Needed: the rod-end fork of a hydraulic cylinder, which moves a shear's carrier or a folder's apron. All distances are from the pin's axis.

1. The driven plate is 20 mm thick and reaches 22 mm past the pin toward the cylinder.
2. The pin is 20 mm in diameter. Its head and its retaining ring sit 48 mm apart and should lie close to the fork's sides.
3. The piston rod has a thread M20 × 1.5, 30 mm long, with its shoulder at 89 mm. The effective length must be adjustable by about a millimetre and then locked.
4. On the shear, the fork passes through a notch 54 mm wide.
5. Forces: 19.6 kN push, 13.5 kN pull, repeated at every stroke.

The machine carries four, so 400 are needed a year.

A round body is quickest here: turned and tapped in one piece from C45, then bored and slotted on the mill. At 48 mm in diameter it fits between the pin's head and ring, and passes the 54 mm notch.

The slot is 21 mm wide for the 20 mm plate and ends 28 mm below the pin, clear of the plate's edge at 22. The outer end is rounded about the pin, so the fork can swing.

The weakest section is across the pin hole. The two cheeks keep about 320 mm² there, so the 13.5 kN pull gives 42 MPa.

The body ends 87 mm from the pin, 2 mm short of the rod's shoulder. The thread is 33 mm deep, so the rod can be turned in or out to set the length. An M6 screw from the side locks it.

The part in FreeCAD (millimetres):

```python
"""Clevis."""

import FreeCAD as App
import Part
from FreeCAD import Vector

FRONT = Vector(0, -1, 0)
REAR = Vector(0, 1, 0)
FINE = 1.5
FORK_D = 48
FORK_END = 48.2
FORK_SLOT = 21
PIN_D = 20
CLEVIS_L = 87
FORK_DEPTH = 28
CLEVIS_SCREW_Z = 14 - CLEVIS_L
ROD_STUDS = (35, 30)


def tap(part, places, d, depth, pitch):
    """Blind threads from the places; the core hole runs two pitches further."""
    core = round(d - pitch, 1)
    end = depth + 2 * pitch
    tools = []
    for place in places:
        tools.append(Part.makeCylinder(d / 2, depth, place))
        tools.append(Part.makeCylinder(core / 2, end, place))
        tools.append(Part.makeCone(core / 2, 0, 0.3 * core, place + Vector(0, 0, end)))
    return part.cut(tools)


def fork(part, way):
    """Rounds the end at the pin, slots it toward way (1 is +z) and bores it."""
    r = FORK_D / 2
    width = FORK_D + 2
    waste = Part.makeBox(width, width, r + 1, Vector(-r - 1, -r - 1, min(0, -way * (r + 1))))
    waste = waste.cut(Part.makeCylinder(FORK_END / 2, width + 2, Vector(0, -r - 2, 0), REAR))
    slot = Part.makeBox(width, FORK_SLOT, r + 1 + FORK_DEPTH,
                        Vector(-r - 1, -FORK_SLOT / 2, min(-way * (r + 1), way * FORK_DEPTH)))
    pin = Part.makeCylinder(PIN_D / 2, width, Vector(0, -r - 1, 0), REAR)
    return part.cut(waste).cut(slot).cut(pin)


def clevis_blank():
    r = FORK_D / 2
    chamfer = Part.makeCone(r - 2, r, 2, Vector(0, 0, -CLEVIS_L))
    body = Part.makeCylinder(r, CLEVIS_L - 2 + r, Vector(0, 0, 2 - CLEVIS_L))
    return body.fuse(chamfer)


r = FORK_D / 2
p = fork(clevis_blank(), -1)
p = tap(p, [Vector(0, 0, -CLEVIS_L)], 20, ROD_STUDS[1] + 3, FINE)
p = p.cut(Part.makeCylinder(6 / 2, r + 1, Vector(0, r + 1, CLEVIS_SCREW_Z), FRONT))  # set screw

result = p
Part.show(result)
```
